A drone's motor pod has a half-round saddle for the arm tube. This part closes the saddle from above, grips the tube and covers the well where the wires leave it. From the rotor axis, x outward, z = 0 at the tube's axis, in mm:

- tube 35 outside, ending at x = -72.7;
- saddle from x = -110, flat top at z = -0.5, 30.5 to each side;
- four M4 threads in it at x = -103 and -83, y = ±24.5;
- open wire well from x = -69 to -52, 17.6 to each side, with a 1.5 thick foam strip round it to be squeezed by a third;
- motor bell, 92 across, spinning about the rotor axis: don't touch it.

Thrust is 147 N upward at the rotor axis. The saddle is a painted aluminium casting that mustn't be overstressed by the screws. Mist, daily washing. 18,000 a year.

Thrust pries with 147 N x 93 mm = 13.7 N m. Over the 20 mm between the screw pairs that is about 0.34 kN a screw. Tightened to 1.5 N m, an M4 gives 1.5 / (0.2 x 0.004) = 1.9 kN, so the joint stays shut.

That preload would bend plain ears across the clamping gap. Two heels, 30 x 2 mm, therefore stand outside the screws, 0.15 mm clear of the saddle. Paint takes up part of this. The cap squeezes the tube first and then lands on its heels.

The rest of the seam stays 1 mm open, which is the height the foam should have once squeezed. The shell is 3 mm thick over the tube and the ears 4.5 mm. It runs on over the well and closes with an end wall at x = -49, 3 mm from the bell.

A380 die casting suits the quantity, and everything draws one way, so no slides are needed.

The model, in FreeCAD:

```python
"""Mount cap. Clamps the outer tube in the saddle. Heels outside the screws keep these from bending the ears."""

import FreeCAD as App
import Part
from FreeCAD import Vector
from math import radians, tan

SIDES = (1, -1)


def slope(angle):
    return tan(radians(angle))


ROTOR_R = 824
FOLD_R = 468
FOLD_RANGE = 120
CLEARANCE = {3: 3.4, 4: 4.5, 5: 5.5}  # ISO 273, medium
CLAMP_GAP = 0.5
OUTER_D = 35
LUG_R = 10
FOLD_WALL = 4
FOLD_FACE = LUG_R * slope(FOLD_RANGE / 2)  # from the arm's folding pin to the wall that stops the fold
FOLD_SEAT = FOLD_FACE + FOLD_WALL  # the tube starts this far out from that pin
OUTER_L = 262
TUBE_END = FOLD_R + FOLD_SEAT + OUTER_L - ROTOR_R
POD_WALL = 3
POD_DRAFT = 2
NECK_END, SADDLE_START = -49, -110
SADDLE_SCREWS = [(x, y) for x in (-103, -83) for y in (-24.5, 24.5)]
CAP_EAR = 5
CAP_HEEL, CAP_HEEL_GAP = ((-108, -78), (27.5, 29.5)), 0.15  # along the arm and off its axis; the gap, with room for paint, shuts once the tube is gripped


def box_outline(x0, x1, y0, y1, z, r=0):
    """A rectangular wire at height z, with corners of radius r."""
    if not r:
        corners = [Vector(x0, y0, z), Vector(x1, y0, z), Vector(x1, y1, z), Vector(x0, y1, z)]
        return Part.makePolygon(corners + corners[:1])
    centres = [(x0 + r, y0 + r, 180), (x1 - r, y0 + r, 270), (x1 - r, y1 - r, 0), (x0 + r, y1 - r, 90)]
    arcs = [Part.makeCircle(r, Vector(x, y, z), Vector(0, 0, 1), a, a + 90) for x, y, a in centres]
    edges = []
    for arc, following in zip(arcs, arcs[1:] + arcs[:1]):
        edges += [arc, Part.makeLine(arc.Vertexes[-1].Point, following.Vertexes[0].Point)]
    return Part.Wire(edges)


def pad(x0, x1, y0, y1, start, end, draft, r=0):
    """A block with corners of radius r that narrows by its draft from start to end."""
    by = abs(end - start) * slope(draft)
    first = box_outline(x0, x1, y0, y1, start, r)
    last = box_outline(x0 + by, x1 - by, y0 + by, y1 - by, end, r)
    return Part.makeLoft([first, last], True, True)


SADDLE_R = OUTER_D / 2 + POD_WALL

along, off = CAP_HEEL
back = Vector(-1, 0, 0)

saddle = Part.makeCylinder(SADDLE_R, NECK_END - 3 - (SADDLE_START - 1), Vector(NECK_END - 3, 0, 0), back)
neck = Part.makeCone(SADDLE_R - 3, SADDLE_R, 3, Vector(NECK_END, 0, 0), back)
ears = pad(SADDLE_START - 6, TUBE_END - 4, -30.5, 30.5, 0, CAP_EAR, 2, 4)
cap = saddle.multiFuse([neck, ears]).removeSplitter()
cap = cap.common(pad(SADDLE_START, NECK_END - 0.1, -40, 40, CLAMP_GAP, SADDLE_R + 1, POD_DRAFT))

heels = [pad(*along, *sorted(s * y for y in off), CLAMP_GAP, CAP_HEEL_GAP - CLAMP_GAP, 10, 0.5) for s in SIDES]
cap = cap.multiFuse(heels).removeSplitter()

# The tube's seat ends at a wall with a draft of 3 degrees
seat_end = Vector(NECK_END - POD_WALL, 0, 0)
tube = Part.makeCylinder(OUTER_D / 2, 70, Vector(SADDLE_START + 69, 0, 0), back)
wall = Part.makeBox(20, 40, 60, seat_end + Vector(0, -20, -30)).rotated(seat_end, Vector(0, 1, 0), -3)
cap = cap.cut(tube.cut(wall))

depth = CAP_EAR - CLAMP_GAP
for x, y in SADDLE_SCREWS:
    cap = cap.cut(Part.makeCone(CLEARANCE[4] / 2, CLEARANCE[4] / 2 + depth * slope(3), depth, Vector(x, y, CLAMP_GAP)))

result = cap.removeSplitter()
Part.show(result)
```
